What touches the object in a robotic hand's grip is a soft pad on the end of each finger and the thumb, five to a hand and fifty a year. The pad is glued to a hard plastic seat that curves at 14 mm radius about an axis across the finger, over 45° plus 0.2 mm at each end, with a step 0.5 mm high at its rear edge and one at its front edge, about 2 mm high on the fingers and 3 mm on the thumb. The seat is about 11 mm wide at its narrowest; the fingertips there are up to 18 mm wide, the thumb's up to 21. A straight digit presses with 2 N at most, and the pad has to grip dry, smooth objects indoors.

Friction is the whole task, and at 2 N or less the material has to supply it. Natural rubber grips dry, smooth surfaces well and bends easily.

A moulded cap would need a tool, which fifty a year don't justify. The pad is cut flat from 2 mm sheet and bent round the seat as it is glued. At mid-thickness the radius is 15 mm, so 45° asks for a blank about 11.8 mm long.

With the rear step 0.5 mm high, 2 mm of rubber stands 1.5 mm proud at the rear edge, so there the pad meets the object before the plastic does. At the front edge it doesn't: the plastic is level with the pad on the fingers and stands about 1 mm above it on the thumb, so an object held near the very tip meets hard plastic. The designer of the fingertips and the thumb's tip is therefore asked to cut the plastic in front of the seat down to 0.5 mm above it before the tips are printed, at 14.5 mm radius about the seat's axis and on to the end of the tip. That takes off about 1.5 mm on the fingers and 2.5 mm on the thumb. The pad is drawn to suit: its outer face, at 16 mm radius, then stands 1.5 mm proud at the front edge too. The rear step also locates the pad for gluing. A width of 10 mm keeps the pad on the middle of the fingertip, clear of the rounded sides, so it only has to bend one way.

CAD program (FreeCAD, mm):

```python
"""Tip pad. Cut flat, and drawn as it lies on the fingertip."""

import math

import FreeCAD as App
import Part
from FreeCAD import Vector

PAD_T = 2
PAD_W = 10
TIP_PAD_R, TIP_PAD_ARC = 14, 45  # it curves round the fingertip


def tip_pad_outline(thickness, more=0):
    """A fingertip's pad from the side; more: degrees at each end."""

    def point(r, angle):
        a = math.radians(angle)
        return Vector(r * math.cos(a), r * math.sin(a), 0)

    start, end = 90 + more, 90 - TIP_PAD_ARC - more
    middle = (start + end) / 2
    inner, outer = (
        Part.Arc(point(r, start), point(r, middle), point(r, end)).toShape()
        for r in (TIP_PAD_R, TIP_PAD_R + thickness)
    )
    sides = [
        Part.LineSegment(point(TIP_PAD_R, a), point(TIP_PAD_R + thickness, a)).toShape()
        for a in (start, end)
    ]
    return Part.Face(Part.Wire([inner, sides[1], outer, sides[0]]))


outline = tip_pad_outline(PAD_T)
outline.translate(Vector(0, 0, -PAD_W / 2))
result = outline.extrude(Vector(0, 0, PAD_W))
Part.show(result)
```
